Inside a handheld instrument, 4,000 a year, this piece presses a 126.5×100 mm screen forward onto foam and carries and earths the boards 4 mm behind it. In (x, z) from the front, M3 bosses are at (−75, 18.5), (32, 18.5), (−57.7, 128.5) and (58.7, 134.5), and board fixings at (−44.7, 19), (48, 19), (58.7, 142.5), (37, 126), (−60, 76), (−20, 94), (−20, 58), (35, 68), (35, 113), (77, 112.5) and (77, 45); the boards cover x ±82, z 13 to 117.5, and x 32 to 82, z 121 to 147. Flat cables pass through board slots 36×3.5 at (10, 25) and 16×3.5 at (68, 27), port nuts 15 mm across and their shanks hang at x −70.9, −44.5 and 8.3 down to z 131, their tails to 123.6, and the case has walls at x ±94 and corner bosses below z 24 and above 124.

Sheet steel is stiff, conducts to earth and holds clinched standoffs, whose heads sit flush so that the screen lies flat. I use 1 mm galvanised sheet, laser-cut and folded, because 4,000 a year don't pay for a press tool of this size.

The plate follows the two boards. Flanges 8 mm high at x ±88 stiffen it against the foam's push; they run from z 27 to 116, clear of the corner bosses. Their inside bend radius is one thickness.

On the left the top edge stops at z 122, 1.6 mm below the port tails, so the plate lifts out past them. The upper left screw needs an ear there. It is 10 mm wide and passes between two port nuts with 0.7 mm on each side.

The eleven standoff holes are 4.2 mm and the four screw holes 3.6 mm. M3 clinch standoffs want about 6 mm from their centre to the plate's edge; nearer, a free edge bulges and they grip less. Cut flush with the upper board, the plate would leave the one at (37, 126) only 5 mm, so its left edge there runs 1 mm past the board, to x 31, and gives it 6. The one at (58.7, 142.5) is 4.5 mm from the top edge, and the case's top wall, 0.5 mm beyond, leaves no room for more, so the press fixture must hold the edge there while it goes in. The cable slots are 1.5 mm larger all round than the board's, so no cable rubs on a steel edge.

CAD program (CadQuery, mm):

```python
"""Chassis."""

import math

import cadquery as cq

BOTTOM = 9
TOP = 151
M3_CLEAR = 3.4
CHASSIS_T = 1
CHASSIS_HALF = 88
CHASSIS_TOP = 122
FLANGE_Z = (27, 116)
FLANGE_H = 8
EAR_W = 10
CHASSIS_SCREWS = [(-75, 18.5), (32, 18.5), (-57.7, 128.5), (58.7, 134.5)]
BOARD_HALF = 82
BOARD_GAP = 4
STANDOFF_D = 4.2
MAIN_Z = (BOTTOM + BOARD_GAP, 117.5)
SOCKET_X = (32, BOARD_HALF)
SOCKET_Z = (121, TOP - BOARD_GAP)
SOCKET_EDGE = SOCKET_X[0] - 1  # past the board, so that the standoff beside it is 6 from the plate's edge
CABLE_SLOTS = [((10, 25), (36, 3.5)), ((68, 27), (16, 3.5))]  # for the screen's and the keypad's flat cables
MAIN_SCREWS, SOCKET_SCREWS, TRAY_SCREWS = [(-44.7, 19), (48, 19)], [(58.7, 142.5), (37, 126)], [(-60, 76), (-20, 94), (-20, 58)]
CLAMP_X = 35
CAN_MID = 90.5
CAN_PITCH = 9
SPACERS = [(CLAMP_X, CAN_MID - 2.5 * CAN_PITCH), (CLAMP_X, CAN_MID + 2.5 * CAN_PITCH), (77, 112.5), (77, 45)]
STANDOFFS = MAIN_SCREWS + SOCKET_SCREWS + TRAY_SCREWS + SPACERS
FROM_BEHIND = cq.Plane(origin=(0, 0, 0), xDir=(1, 0, 0), normal=(0, 0, -1))  # sketches (x, z) for a flat piece whose top faces the back


def chassis_blank(reach):
    """The chassis in the flat; its two flanges reach so far from the middle. It lifts out past the optical ports."""
    x, z = CHASSIS_SCREWS[2]
    outline = [
        (-BOARD_HALF, MAIN_Z[0]),
        (BOARD_HALF, MAIN_Z[0]),
        (BOARD_HALF, SOCKET_Z[1]),
        (SOCKET_EDGE, SOCKET_Z[1]),
        (SOCKET_EDGE, CHASSIS_TOP),
        (x + EAR_W / 2, CHASSIS_TOP),
        (x + EAR_W / 2, z + EAR_W / 2),
        (x - EAR_W / 2, z + EAR_W / 2),
        (x - EAR_W / 2, CHASSIS_TOP),
        (-BOARD_HALF, CHASSIS_TOP),
    ]
    flanges = (
        cq.Workplane(FROM_BEHIND)
        .center(0, sum(FLANGE_Z) / 2)
        .rect(2 * reach, FLANGE_Z[1] - FLANGE_Z[0])
        .extrude(-CHASSIS_T)
    )
    blank = (
        cq.Workplane(FROM_BEHIND)
        .polyline(outline)
        .close()
        .extrude(-CHASSIS_T)
        .edges("|Z")
        .fillet(2)
        .union(flanges)
    )
    for at, (w, h) in CABLE_SLOTS:  # wider than the board's, so that no cable touches the steel
        blank = blank.pushPoints([at]).slot2D(w + 3, h + 3).cutBlind(-CHASSIS_T)
    return (
        blank.pushPoints(CHASSIS_SCREWS)
        .circle((M3_CLEAR + 0.2) / 2)
        .cutBlind(-CHASSIS_T)
        .pushPoints(STANDOFFS)
        .circle(STANDOFF_D / 2)
        .cutBlind(-CHASSIS_T)
    )


def folded_edge(x, t, height, length):
    """A flange that rises at the outside x, bent at a radius of one thickness; it lies along y."""
    bend = x - 2 * t  # the bend's centre is at (bend, 2 * t)
    c = math.sqrt(0.5)
    return (
        cq.Workplane("XZ")
        .moveTo(bend, 0)
        .threePointArc((bend + 2 * t * c, 2 * t - 2 * t * c), (x, 2 * t))
        .lineTo(x, height)
        .lineTo(x - t, height)
        .lineTo(x - t, 2 * t)
        .threePointArc((bend + t * c, 2 * t - t * c), (bend, t))
        .close()
        .extrude(length / 2, both=True)
    )


edge = folded_edge(CHASSIS_HALF, CHASSIS_T, FLANGE_H, FLANGE_Z[1] - FLANGE_Z[0]).translate((0, -sum(FLANGE_Z) / 2, 0))

result = chassis_blank(CHASSIS_HALF - 2 * CHASSIS_T).union(edge).union(edge.mirror("YZ"))
```
